- Purpose: carries the machine's name on the operator's side of a cast-iron machine bed, to be read from across a workshop.
- Mounting face: a flat, painted, upright wall. Clear area 1,600 wide and 280 high.
- The wall has four M3 threads, 9 deep, at the corners of a rectangle 530 wide and 62 high.
- Surroundings: oil mist, metal dust, wiping with rags; no load.
- Quantity: 30 a year.

Only legibility and a clean fit on the wall matter here, so this is a flat blank. I laser-cut it from 1.5 mm aluminium sheet, which needs no tool at 30 a year and does not rust where the paint is scratched. It is painted black as a ground for the lettering.

The plate is 546 × 78. That leaves 8 mm from each hole's centre to the edges, enough metal round a 3.4 clearance hole. The 0.4 of play lets four screws find threads drilled in a casting. Corners are rounded to 4 so that they do not catch a rag.

The model, in build123d:

```python
"""Nameplate."""

from build123d import *

X = (1, 0, 0)
Y = (0, 1, 0)
Z = (0, 0, 1)
NX = (-1, 0, 0)
BOTH = (-1, 1)
CUT = Mode.SUBTRACT
CLEAR = {3: 3.4, 4: 4.5, 5: 5.5, 6: 6.6, 8: 9, 10: 11, 12: 13.5, 16: 17.5, 20: 22}  # clearance holes, ISO 273
NAMEPLATE = (546, 78)
NAMEPLATE_HOLES = (530, 62)
THIN = 1.5  # thickness of the sheet


def on(at, way=Z, x_dir=None):
    """A place whose z points along way."""
    return Plane(origin=at, z_dir=way, x_dir=x_dir or (Y if way in (X, NX) else X)).location


def corners(size, at=(0, 0)):
    return [(at[0] + a * size[0] / 2, at[1] + b * size[1] / 2) for a in BOTH for b in BOTH]


def about(width, middle=0):
    return middle - width / 2, middle + width / 2


def block(xs, ys, zs, mode=Mode.ADD):
    with Locations((min(xs), min(ys), min(zs))):
        Box(abs(xs[1] - xs[0]), abs(ys[1] - ys[0]), abs(zs[1] - zs[0]), align=Align.MIN, mode=mode)


def boss(points, way, d, length, mode=Mode.ADD):
    with Locations(*[on(p, way) for p in points]):
        Cylinder(d / 2, length, align=(Align.CENTER, Align.CENTER, Align.MIN), mode=mode)


def drill(points, way, d, depth):
    boss(points, way, d, depth, CUT)


def pad(plane, places, size, radius, length, mode=Mode.ADD):
    """Extrudes rectangles with round corners; a radius of half the width gives slots."""
    with BuildSketch(plane) as outline:
        with Locations(*places):
            if 2 * radius >= min(size):
                SlotOverall(max(size), min(size), rotation=90 * (size[1] > size[0]))
            else:
                RectangleRounded(*size, radius)
    extrude(outline.sketch, length, dir=plane.z_dir, mode=mode)


size = NAMEPLATE
t = THIN
holes = [(CLEAR[3], corners(NAMEPLATE_HOLES))]
radius = 4

with BuildPart() as plate:
    if radius:
        pad(Plane.XY, [(0, 0)], size, radius, t)
    else:
        block(about(size[0]), about(size[1]), (0, t))
    for d, places in holes:
        drill([(u, v, 0) for u, v in places], Z, d, t)

result = plate.part
```
